Please design the part that closes the rear of a fibre plug's housing, backs the ferrule's spring and anchors the cable's aramid yarn. Positions are behind R, the plug's reference plane.

- Housing: round chamber, 4.54 mm at 5.0 and 4.65 at its rear end, 11.4. Its two side walls, 4.95 apart inside, can spread by 0.45 each. Each has a window 2.3 high, from 4.7 to 9.4. Ribs inside end at 4.85.
- Ferrule carrier: rear face at 3.8; stop it after 1.2 of travel.
- Spring: 3.5 outside, 2.5 inside, from 3.8 to 10.8.
- Guide tube: 1.35 outside, ends at 14.8 and moves back 1.2.
- Yarn: 0.6 mm², clamped from outside between 11.7 and 14.8 by a ring 4.83 across.

The load is 70 N from the cable and 10 N from the spring, both rearward. We need 1,000,000 a year.

Everything here lies on one axis, so I cold-form it from C260 brass wire, pierce it, roll the grooves and plate it with nickel.

- The front edge is at 5.0, which gives the carrier its 1.2 mm. A 3.7 bore takes the spring down to a seat at 10.8; a 2.2 bore behind passes the tube.
- The body is 4.5 across and the rear pilot 4.6. Both follow the widening chamber, so the ring cannot rock much.
- Two lugs, 5.8 across, bear by 0.42 a side on the windows' rear edges at 9.4 and take 40 N each. Their fronts slope to spread the walls. The flanks run off as tangents, a shape that a die fills.
- The tail is 3.9 across and ends at 14.8. Three grooves, 0.5 wide and 0.15 deep, give the yarn edges to bite on. At a groove the stress is 70 / 6.4 = 11 MPa.

CAD program (FreeCAD, mm):

```python
"""Stop ring."""

from math import cos, radians, sin
import FreeCAD as App
import Part
from FreeCAD import Vector

FERRULE_TRAVEL = 1.2
FRAME_END = 11.4
WALL_END = 0.8
COLLAR_L = 3.0
COLLAR_END = WALL_END + COLLAR_L
SPRING_L = 7.0
EDGE = 0.1
RING_FRONT, SPRING_SEAT = COLLAR_END + FERRULE_TRAVEL, COLLAR_END + SPRING_L
RING_D, PILOT_D, SPRING_BORE, RING_BORE = 4.5, 4.6, 3.7, 2.2
LUG_D, LUG_ANGLE, LUG_START, LUG_LAND, LUG_END = 5.8, 52, 7.8, 0.7, 9.4
TAIL_D, TAIL_END = 3.9, 14.8
BITE_X, BITES, BITE_PITCH, BITE_W, BITE_D = 12.2, 3, 0.8, 0.5, 3.6


def turned(points):
    """A solid of revolution about x from (x, diameter) points."""
    outline = [Vector(x, d / 2, 0) for x, d in points]
    profile = Part.Face(Part.makePolygon(outline + outline[:1]))
    return profile.revolve(Vector(0, 0, 0), Vector(1, 0, 0), 360)


def tail(start):
    """The outline of the stop ring's grooved tail, front to rear."""
    points = [(start, TAIL_D)]
    for i in range(BITES):
        front = BITE_X + i * BITE_PITCH
        rear = front + BITE_W
        points += [(front, TAIL_D), (front, BITE_D), (rear, BITE_D), (rear, TAIL_D)]
    return points


def lug_outline():
    """The sleeve's circle, drawn out to a point on each side by its tangents at LUG_ANGLE."""
    r = RING_D / 2
    tip = r / cos(radians(LUG_ANGLE))
    y, z = r * cos(radians(LUG_ANGLE)), r * sin(radians(LUG_ANGLE))

    def at(y, z):
        return Vector(LUG_START, y, z)

    return Part.Face(Part.Wire([
        Part.makeLine(at(tip, 0), at(y, z)),
        Part.Arc(at(y, z), at(0, r), at(-y, z)).toShape(),
        Part.makeLine(at(-y, z), at(-tip, 0)),
        Part.makeLine(at(-tip, 0), at(-y, -z)),
        Part.Arc(at(-y, -z), at(0, -r), at(y, -z)).toShape(),
        Part.makeLine(at(y, -z), at(tip, 0)),
    ]))


ring = turned([
    (RING_FRONT, SPRING_BORE), (RING_FRONT, RING_D - 2 * EDGE), (RING_FRONT + EDGE, RING_D), (LUG_START, RING_D),
    (LUG_END - LUG_LAND, LUG_D), (LUG_END, LUG_D), (LUG_END, PILOT_D), (FRAME_END, PILOT_D),
    *tail(FRAME_END), (TAIL_END - 2 * EDGE, TAIL_D), (TAIL_END, TAIL_D - 4 * EDGE), (TAIL_END, RING_BORE),
    (SPRING_SEAT, RING_BORE), (SPRING_SEAT, SPRING_BORE),
])

# the barb stands out only as two lugs
around_lugs = Part.makeCylinder(
    LUG_D, LUG_END - LUG_START, Vector(LUG_START, 0, 0), Vector(1, 0, 0)
).cut(lug_outline().extrude(Vector(LUG_END - LUG_START, 0, 0)))

result = ring.cut(around_lugs).removeSplitter()
Part.show(result)
```
